This is the lower half of a main bearing's housing. Measure from the shaft's axis and outward from the side plate's inner face.

- Side plate: 88.9 mm thick, top edge level with the axis; it may be cut out to suit.
- Bearing: 480 mm outside, 174 wide, starting 32 mm out, with 5 mm of float either way.
- Seal ring turning with the shaft: 296 mm diameter up to 17 mm out, then 432 up to 27.
- Cap on top: M30 studs 375 mm to each side, 150 out; 30 mm dowels likewise, 65 out.
- Cover at 240 mm out: eight M20 screws, evenly spaced on a 274 mm radius, the first 22.5 degrees from the joint with the cap.
- Two posts, 400 mm to each side, outside the side plate; their tops are 130 mm below the axis.
- Thermometer from below, 140 mm out: M14x1.5, stem 6 mm thick and 60 long.

Load: 1.94 MN / 2 = 0.97 MN downward, 220 times a minute, in abrasive dust. Forty a year.

A bearing seat, two ears and a plate-like root in one piece call for a casting. Cast steel can be welded into the side plate, and a wooden pattern in resin-bonded sand suits 40 a year. A foam pattern would burn away at each pour, and its carbon would make the steel harder to weld.

The root is as thick as the side plate and bevelled 25 mm from both faces for the seam. Its lower corners are rounded, so the seam runs on round them. The inner bevel runs up to the joint with the cap. But outside the side plate the ears are as wide as the root, and over the top 130 mm of each flank they would cover an outer bevel, which would leave no groove to weld in there. So the root has none along these two stretches, and the side plate's designer is asked to bevel the plate's edge there instead, 25 mm from its outer face.

Under the bearing the wall is 72 mm. The seat sees 0.97 MN / (480 x 174 mm) = 11.6 MPa. The bearing's middle lies 75 mm outside the side plate's middle, which gives a tilting moment of 0.97 MN x 75 mm = 73 kN m. So the ears are 130 mm deep and rest on the posts. If the corner where the housing stands out from the root were sharp, the casting could tear there as it cools and crack under the load. So it has a fillet of 20 mm, from post to post. The fillet ends 40 mm short of each post's middle, which leaves 15 mm beside the post, 51 mm thick, for its weld.

The bore has three steps: a 300 mm lip, a 436 mm room for the seal's disc, both with 2 mm of radial gap, and the 480 mm seat. They are bored together with the cap after the frame is stress-relieved. The thermometer's hole stops 6 mm short of the seat.

The part in OpenSCAD (millimetres):

```openscad
// Saddle. The origin lies on the shaft's axis at the side plate's inner face; z points outward and y up.
// INSIDE and the sizes named _Y count from the machine's middle, 660 mm inward of that face.

$fn = 192;

SIDE_T = 88.9;
SIDES = [1, -1];
INSIDE = 660;
SADDLE_EAR = 130;
SADDLE_DROP = 420;
SADDLE_FOOT = 230;
SADDLE_KNEE_R = 60;
SADDLE_FOOT_R = 100;
SEAM_BEVEL = 25;
CAP_R = 312;
CAP_W = 240;
EAR_X = 452;
STUD_X = 375;
STUD_Y = 810;
STUD_HOLE = 62;
DOWEL_Y = 725;
DOWEL_D = 30;
DOWEL_L = 80;
SPOT_DEPTH = 3;
PROBE_PORT = [30, 14, 1.5, 22, 7];  // spot, thread, pitch, depth, way
PROBE_Y = 800;
PROBE_REACH = 66;
FRAME_BEARING_OUTSIDE = 480;  // ISO 15, 23252K, taper 1:12
FRAME_BEARING_Y = 692;
FLOAT = 5;
LIP_R = 150;
LIP_T = 14;
ABUT_R = 218;
COVER_SCREW_R = 274;
COVER_SCREW_ANGLES = [for (k = [0:7]) 22.5 + 45 * k];
CELL_R = 30;
HOUSING_FILLET = 20;
FILLET_END = 360;  // from the middle; the posts' welds follow
COVER_TAP_DEPTH = 46;
EPS = 0.1;

// Rotations that point a drill's z along each way: DOWN is inward (-Z), TO_FRONT is down and TO_BACK is up in the machine
DOWN = [180, 0, 0];
TO_FRONT = [90, 0, 0];   // -Y
TO_BACK = [-90, 0, 0];   // +Y

HOUSING_BORES = [
    [2 * LIP_R, CAP_W + EPS],
    [2 * ABUT_R, CAP_W - LIP_T],
    [FRAME_BEARING_OUTSIDE, INSIDE + CAP_W - FRAME_BEARING_Y + FLOAT]
];
STUD_PLACES = [for (s = SIDES) [s * STUD_X, 0, STUD_Y - INSIDE]];
DOWEL_PLACES = [for (s = SIDES) [s * STUD_X, 0, DOWEL_Y - INSIDE]];
PROBE_AT = [0, -CAP_R, PROBE_Y - INSIDE];

function bolt_circle(r, z, angles = COVER_SCREW_ANGLES) =
    [for (a = angles) [r * cos(a), r * sin(a), z]];

function unit(v) = v / norm(v);

// Centre of the arc of radius r that rounds corner p between its neighbours a and b
function arc_centre(a, p, b, r) =
    let (u = unit(a - p), v = unit(b - p))
    p + unit(u + v) * r / (norm(u - v) / 2);

// Holes from each place along way
module drill(places, way, d, depth) {
    for (p = places)
        translate(p) rotate(way) translate([0, 0, -EPS])
            cylinder(d = d, h = depth + EPS);
}

// The saddle's outline in the side plate, drawn in by inset on all sides but the top
module saddle_outline(inset = 0) {
    ear = [EAR_X, 0];
    knee = [EAR_X, -SADDLE_EAR - SADDLE_KNEE_R];
    foot = [SADDLE_FOOT, -SADDLE_DROP];
    far_foot = [-SADDLE_FOOT, -SADDLE_DROP];
    hull() {
        polygon([[inset - EAR_X, 0], [0, -SADDLE_EAR], [EAR_X - inset, 0]]);
        for (m = [0, 1]) mirror([m, 0]) {
            translate(arc_centre(ear, knee, foot, SADDLE_KNEE_R))
                circle(SADDLE_KNEE_R - inset);
            translate(arc_centre(knee, foot, far_foot, SADDLE_FOOT_R))
                circle(SADDLE_FOOT_R - inset);
        }
    }
}

module boss_outline() {
    intersection() {
        offset(r = -CELL_R) offset(delta = CELL_R) {
            circle(CAP_R);
            square([2 * EAR_X, 2 * SADDLE_EAR], center = true);
        }
        translate([-EAR_X - 1, -CAP_R - 1])
            square([2 * EAR_X + 2, CAP_R + 1]);
    }
}

// The fillet's section: x leads out from the housing, y from the root
module fillet_section() {
    difference() {
        translate([-EPS, -EPS]) square(HOUSING_FILLET + EPS);
        translate([HOUSING_FILLET, HOUSING_FILLET])
            circle(HOUSING_FILLET, $fn = 48);
    }
}

// Fillet between the housing and the root's outer face: round the bearing, round the corners and along under the ears
module housing_fillet() {
    turn = asin((SADDLE_EAR + CELL_R) / (CAP_R + CELL_R));
    corner = [(CAP_R + CELL_R) * cos(turn), -SADDLE_EAR - CELL_R];
    translate([0, 0, SIDE_T]) {
        // 1 degree and 1 mm of overlap join the stretches
        rotate(179 + turn) rotate_extrude(angle = 182 - 2 * turn)
            translate([CAP_R, 0]) fillet_section();
        for (m = [0, 1]) mirror([m, 0, 0]) {
            translate(corner) rotate(90) rotate_extrude(angle = 90 - turn)
                translate([CELL_R, 0]) mirror([1, 0]) fillet_section();
            translate([corner[0] - 1, -SADDLE_EAR, 0]) rotate([90, 0, 90])
                linear_extrude(FILLET_END - corner[0] + 1)
                    mirror([1, 0]) fillet_section();
        }
    }
}

module bore_housing() {
    for (b = HOUSING_BORES)
        drill([[0, 0, CAP_W]], DOWN, b[0], b[1]);
    drill(bolt_circle(COVER_SCREW_R, CAP_W), DOWN, 20, COVER_TAP_DEPTH);
}

module saddle_body() {
    // bevelled for the K seam that joins it to the side plate
    hull() {
        linear_extrude(SIDE_T) saddle_outline(SEAM_BEVEL);
        translate([0, 0, SEAM_BEVEL])
            linear_extrude(SIDE_T - 2 * SEAM_BEVEL) saddle_outline();
    }
    // the ears start past the inner bevel; beside them the side plate's edge must get the outer one
    translate([0, 0, SEAM_BEVEL])
        linear_extrude(CAP_W - SEAM_BEVEL) boss_outline();
    housing_fillet();
}

// Spot face, thread, and the hole for the stem, which ends short of the bearing's seat
module drill_port(port, places, way, reach) {
    drill(places, way, port[0], SPOT_DEPTH);
    drill(places, way, port[1], port[3]);
    drill(places, way, port[4], reach);
}

module saddle() {
    difference() {
        saddle_body();
        bore_housing();
        drill(STUD_PLACES, TO_FRONT, 30, STUD_HOLE);
        drill(DOWEL_PLACES, TO_FRONT, DOWEL_D, DOWEL_L / 2);
        drill_port(PROBE_PORT, [PROBE_AT], TO_BACK, PROBE_REACH);
    }
}

saddle();
```
